A wafer spindle hangs on leaf springs that can buckle when its crate is knocked. We need a stop on the deck that catches it after about 0.1 mm, at any height of its lift. Pulled, the leaves are strong; pushed lengthwise, one buckles at 540 N, but a knock along y buckles them at 11 g. A 20 g knock on the 20 N carriage is 400 N.

Positions are (x, y) from the spindle's axis, x toward the leaves' fixed end and y to the right of it, seen from above; heights are from the deck's land.
- The stop meets a round cap, 62 mm across. At the lowest position its rim reaches only 0.8 mm above the land. Sinking there draws it 0.11 mm toward +x.
- Around the cap the deck has a 92 mm opening. In it a flange rises to 2 mm below the land, and its 5.7 mm screw heads, at (31, 29) and (29, -31), to 0.35 mm below.
- The deck's M4 threads are at (24, 59), (62, 26) and (62, -26). The land ends at a step from (1, -62) to (12, 71).

Yearly need: 60.

Only pushes toward the leaves' fixed end or to the sides can buckle the leaves, so the stop is a vee that opens away from that end. Its flanks face the cap at 65° to each side of x. A knock along y meets one flank with 400 / sin 65° = 441 N, and the flank turns part of it into a pull on the leaves. A knock along x loads each flank with 400 / (2 cos 65°) = 473 N.

The flanks stand 31.1 mm from the axis. At the lowest position the cap comes 0.11 x cos 65° = 0.05 mm nearer, so the gap is set there with 0.05 mm shims. The 5 mm holes give the M4 screws room for that.

With the leaves straight, the gap is 0.1 mm, square to the flanks. A knock along y is then caught after 0.1 / sin 65° = 0.11 mm, but one along x only after 0.1 / cos 65° = 0.24 mm, which is more than was asked. The leaves stand that one without the stop: even if a single leaf took all 400 N, it would stay below its 540 N.

The plate is 3 mm thick, with a lip that reaches 1.2 mm into the deck's opening. It overlaps the lowered cap by 2 mm; without it, 0.8 mm would be left. Two 7 mm holes let the rising screw heads pass.

It is milled from 6061-T6 plate, seat and flanks in one set-up, so that they are square.

The model, in CadQuery:

```python
"""Stop yoke. Takes a sideways shock from the bearing cap, at any height of the lift, before the flexures buckle.
Z points down, and the deck's land is at z = -68.5."""

from math import cos, radians, sin
import cadquery as cq


def polar(r, angle):
    return (r * cos(radians(angle)), r * sin(radians(angle)))


def circle_of(r, count, start):
    return [polar(r, start + 360 * k / count) for k in range(count)]


def swung(point, angle):
    """A rounded corner (x, y, radius), turned about Z."""
    x, y, r = point
    c, s = cos(radians(angle)), sin(radians(angle))
    return (x * c - y * s, x * s + y * c, r)


def mirrored(half):
    return half + [(u, -v, *r) for u, v, *r in half[::-1]]


DECK_TOP = -68.5
LOBE_ANGLE = 133
CAP_D = 62
FLANGE_SCREWS = circle_of(42, 4, LOBE_ANGLE)
YOKE_GAP = 0.1  # set on 0.05 shims at the lower stop, where the flexures draw the cap nearest
YOKE_ANGLE = 65  # the flanks meet the cap so far to each side of X
YOKE_TOP = DECK_TOP - 3
YOKE_LIP = DECK_TOP + 1.2  # reaches into the deck's opening, to the lowered cap
YOKE_LIP_D = 88
YOKE_FLANK = [swung((CAP_D / 2 + YOKE_GAP, along, r), YOKE_ANGLE) for along, r in ((3, 0.5), (-22, 6.2))]
YOKE_OUTLINE = [*mirrored(YOKE_FLANK), (11, -42, 3), (45, -42, 10), (68, -32, 6), (68, 28, 6), (32, 65, 6), (14, 65, 3)]
YOKE_SCREWS = [(24, 59), (62, 26), (62, -26)]  # over the deck's M4 threads
YOKE_HOLE = 5  # with room to set the gap
YOKE_HEAD_ROOM = 7  # over the flange screws

yoke = (
    cq.Workplane("XY", origin=(0, 0, YOKE_TOP))
    .polyline([(x, y) for x, y, r in YOKE_OUTLINE])
    .close()
    .extrude(YOKE_LIP - YOKE_TOP)
)
for x, y, r in YOKE_OUTLINE:
    corner = cq.selectors.NearestToPointSelector((x, y, (YOKE_TOP + YOKE_LIP) / 2))
    yoke = yoke.edges("|Z").edges(corner).fillet(r)

# the lip stays only inside the deck's opening
around_lip = (
    cq.Workplane("XY", origin=(0, 0, DECK_TOP))
    .circle(YOKE_LIP_D)
    .circle(YOKE_LIP_D / 2)
    .extrude(YOKE_LIP - DECK_TOP)
)

result = (
    yoke.cut(around_lip)
    .faces(">Z")
    .workplane(origin=(0, 0, 0))
    .pushPoints(YOKE_SCREWS)
    .hole(YOKE_HOLE)
    .faces(">Z")
    .workplane(origin=(0, 0, 0))
    .pushPoints(FLANGE_SCREWS[2:])
    .hole(YOKE_HEAD_ROOM)
)
```
